- Datum: the kart's centreline, the front axle, and the plane of the frame tubes' axes.
- Job: a raised side rail beside the seat of a child's kart. It guards the rider's hip, stiffens the side, and serves as a lifting handle.
- It joins the left side tube (20 mm round) at two places: 42 mm behind the axle and 170 mm out, where the tube runs outward at 11°, and 726 mm behind and 210 mm out, where it runs straight back.
- A 16 mm strut meets it 350 mm behind, 246 mm out and 65 mm up.
- The seat's side tab reaches 227 mm out and 25 mm up, from 437 to 526 mm behind the axle. Leave room for fingers.
- Stay inside the wheels' outer faces, 333 mm out.
- Load: two adults lift kart and rider, 390 N upward on each rail.
- Yearly need: 30,000.

I take the lift at the rail's highest point, about 454 mm behind the axle, and ignore the strut. The moment is 390 x 412 x 272 / 684 = 63,900 N mm. A 19 x 1.5 mm tube has a modulus of 335 mm³, so the stress is 191 MPa, under the 235 MPa yield of S235. The strut shortens the span and adds margin.

The rail is one tube with a single bend between two straight runs. The 340 mm bend radius is 18 diameters, so the tube keeps its round section, and the curve is easy on a hand or hip. Its axis rises to about 77 mm and reaches 264 mm out. That leaves about 25 mm beside the seat's tab for fingers. The strut meets the front straight run, just ahead of the bend, which keeps its notch simple. Both ends are notched to the 20 mm side tube for welding.

The part in CadQuery (millimetres):

```python
"""Left rail."""

from math import cos, radians, sin, tan, pi
import cadquery as cq

TUBE = 20
WALL = 1.5
SADDLE_SHORT, WELD_GAP = 4, 0.1  # a notched tube ends short of its mate's axis
SIDE_Y = 210
KNEE_X = 245
NOSE_X, NOSE_R, NOSE_SWEEP, NOSE_Y = -136, 440, 14, 140
RAIL_D, RAIL_X, RAIL_PEAK, RAIL_R = 19, (42, 726), (502, 283, 97), 340
X = cq.Vector(1, 0, 0)
Z = cq.Vector(0, 0, 1)


def between(a, b, x):
    """The point of the line a-b that lies at x."""
    return a + (b - a) * ((x - a.x) / (b.x - a.x))


# The left side of the kart is at -y
nose_corner = NOSE_X - NOSE_R * (1 / cos(radians(NOSE_SWEEP)) - 1)
NOSE = cq.Vector(nose_corner + NOSE_Y * tan(radians(NOSE_SWEEP)), -NOSE_Y, 0)
KNEE = cq.Vector(KNEE_X, -SIDE_Y, 0)
SIDE_WAY = (KNEE - NOSE).normalized()
RAIL = [
    between(NOSE, KNEE, RAIL_X[0]),
    cq.Vector(RAIL_PEAK[0], -RAIL_PEAK[1], RAIL_PEAK[2]),
    cq.Vector(RAIL_X[1], -SIDE_Y, 0),
]

# The tube has its own z along the first run and its bend toward its own x
heading = (RAIL[1] - RAIL[0]).normalized()
toward = heading.cross(RAIL[2] - RAIL[1]).cross(heading)
plane = cq.Plane(RAIL[0], toward, heading)
start, corner, end = [plane.toLocalCoords(p) for p in RAIL]
run = (end - corner).normalized()


def local(v):
    """A direction of the kart in the tube's own frame."""
    return plane.toLocalCoords(RAIL[0] + v).normalized()


def saddle(point, inward, axis, size):
    """The bore that notches the tube's end to a mate of the given axis and diameter."""
    angle = inward.getAngle(axis)
    slant = min(angle, pi - angle)
    axis = axis * (1 if inward.dot(axis) > 0 else -1)
    reach = (size * cos(slant) + RAIL_D) / 2 / sin(slant)
    centre = point + inward * WELD_GAP + axis * ((reach - RAIL_D / 2) / 2)
    return (
        cq.Workplane(cq.Plane(centre, normal=axis))
        .circle(size / 2)
        .extrude((reach + RAIL_D) / 2, both=True)
    )


# Centre line, with the bend tangent to both runs
setback = RAIL_R * tan(run.getAngle(Z) / 2)
bend_end = corner + run * setback
tip = end - run * SADDLE_SHORT
path = (
    cq.Workplane("XZ")
    .moveTo(0, SADDLE_SHORT)
    .lineTo(0, corner.z - setback)
    .tangentArcPoint((bend_end.x, bend_end.z), relative=False)
    .lineTo(tip.x, tip.z)
)

result = (
    cq.Workplane("XY", origin=(0, 0, SADDLE_SHORT))
    .circle(RAIL_D / 2)
    .circle(RAIL_D / 2 - WALL)
    .sweep(path)
    .cut(saddle(start, Z, local(SIDE_WAY), TUBE))
    .cut(saddle(end, run * -1, local(X), TUBE))
)
```
